Four wheels per rover and 20 rovers a year make 80 rims. They carry bought model-truck tyres in dry, abrasive soil.

Take the tyre's middle plane as datum, outboard positive. The tyre's beads sit on a 71 mm diameter, their outer faces 22 to each side. They are glued, and the tyre is pulled on from outboard.

The hub's face is at 38: 40 in diameter, with a 24 mm spigot that stands out 7, and five M4 threads on a 33 circle. Behind its face the hub widens to 48 at 26 and to 57 at 18, then stays 57 wide inboard to −18. It turns with the rim but should not touch it there.

The ground pushes with up to 87 N upward in the middle plane and 43 N sideways, 64 from the axis.

Two loads bend the rim at the hub: 87 × 38 = 3.3 N·m from the wheel's offset and 43 × 64 = 2.8 N·m from skidding. A cone from the hub's face to the tyre seat carries their sum as pull and push along its wall: 6,100 / (π × 20² × 3) = 1.6 MPa. That is little for PA12.

Sintered from powder, the rim needs no mould and no supports inside the cone. Its walls are about 3 mm throughout.

The tyre seat is a plain 71 mm cylinder, 65 inside, so the 57 mm hub has 4 mm round it. The inboard flange stands 3 high and stops the bead. The outboard ridge is only 1 high with a sloped face, so the tyre can be pulled over it before the glue sets.

A 24.3 bore centres the rim on the spigot, and five 4.5 holes take the screws.

CAD program (FreeCAD, mm):

```python
"""Rim."""

import math

import FreeCAD as App
import Part
from FreeCAD import Vector

CLEAR = {3: 3.4, 4: 4.5, 5: 5.5, 6: 6.2}
TRACK = 358
SEAT_D = 71
BEAD_OUT = 22
BEAD_H = 3
RIM_WALL, RIM_FACE_D, RIM_CONE_D, RIM_WEB = 3, 45, 61, 3
MOTOR_Y = 193
TYRE_Z = TRACK / 2 - MOTOR_Y
HUB_D = 40
HUB_FACE = 24
HUB_SPIGOT_D = 24
HUB_PCD = 33
HUB_SCREWS = 5


def sin(angle):
    return math.sin(math.radians(angle))


def cos(angle):
    return math.cos(math.radians(angle))


def ring(diameter, count, start=0):
    return [(diameter / 2 * cos(start + 360 * k / count), diameter / 2 * sin(start + 360 * k / count)) for k in range(count)]


def outline(*points):
    """A face in the XZ plane through corners (x, z) or (x, z, radius)."""
    corners = [Vector(p[0], 0, p[1]) for p in points]
    bends = []
    for k, p in enumerate(points):
        corner = corners[k]
        if len(p) == 2:
            bends.append([corner])
            continue
        radius = p[2]
        back = (corners[k - 1] - corner).normalize()
        ahead = (corners[(k + 1) % len(corners)] - corner).normalize()
        half = back.getAngle(ahead) / 2
        trim = radius / math.tan(half)
        middle = corner + (back + ahead).normalize() * (radius / math.sin(half) - radius)
        bends.append([corner + back * trim, middle, corner + ahead * trim])
    edges = []
    for k, bend in enumerate(bends):
        edges.append(Part.LineSegment(bends[k - 1][-1], bend[0]).toShape())
        if len(bend) == 3:
            edges.append(Part.Arc(*bend).toShape())
    return Part.Face(Part.Wire(edges))


def turned(*points):
    """Revolves corners (r, z) about Z."""
    return outline(*points).revolve(Vector(0, 0, 0), Vector(0, 0, 1), 360)


def holes(z, points, diameter, depth):
    """Cutters for through holes in a web whose top is at z."""
    return [Part.makeCylinder(diameter / 2, depth + 2, Vector(x, y, z - depth - 1)) for x, y in points]


seat_r, web = SEAT_D / 2, HUB_FACE - TYRE_Z
bore, lip, face = seat_r - RIM_WALL, BEAD_OUT + 2, web + RIM_WEB
rim = turned((HUB_SPIGOT_D / 2 + 0.15, web + 0.6), (HUB_SPIGOT_D / 2 + 0.15, face), (RIM_FACE_D / 2, face, 1.5), (RIM_CONE_D / 2, lip + 1, 2), (seat_r, lip),
             (seat_r + 1, BEAD_OUT + 1), (seat_r + 1, BEAD_OUT), (seat_r, BEAD_OUT), (seat_r, -BEAD_OUT), (seat_r + BEAD_H, -BEAD_OUT), (seat_r + BEAD_H, -lip), (bore, -lip),
             (bore, lip - RIM_WALL, 2), (RIM_CONE_D / 2 - 2, lip - 2, 2), (HUB_D / 2 + 0.6, web), (HUB_SPIGOT_D / 2 + 0.75, web))
rim = rim.cut(holes(face, ring(HUB_PCD, HUB_SCREWS, 180), CLEAR[4], RIM_WEB))

result = rim
Part.show(result)
```
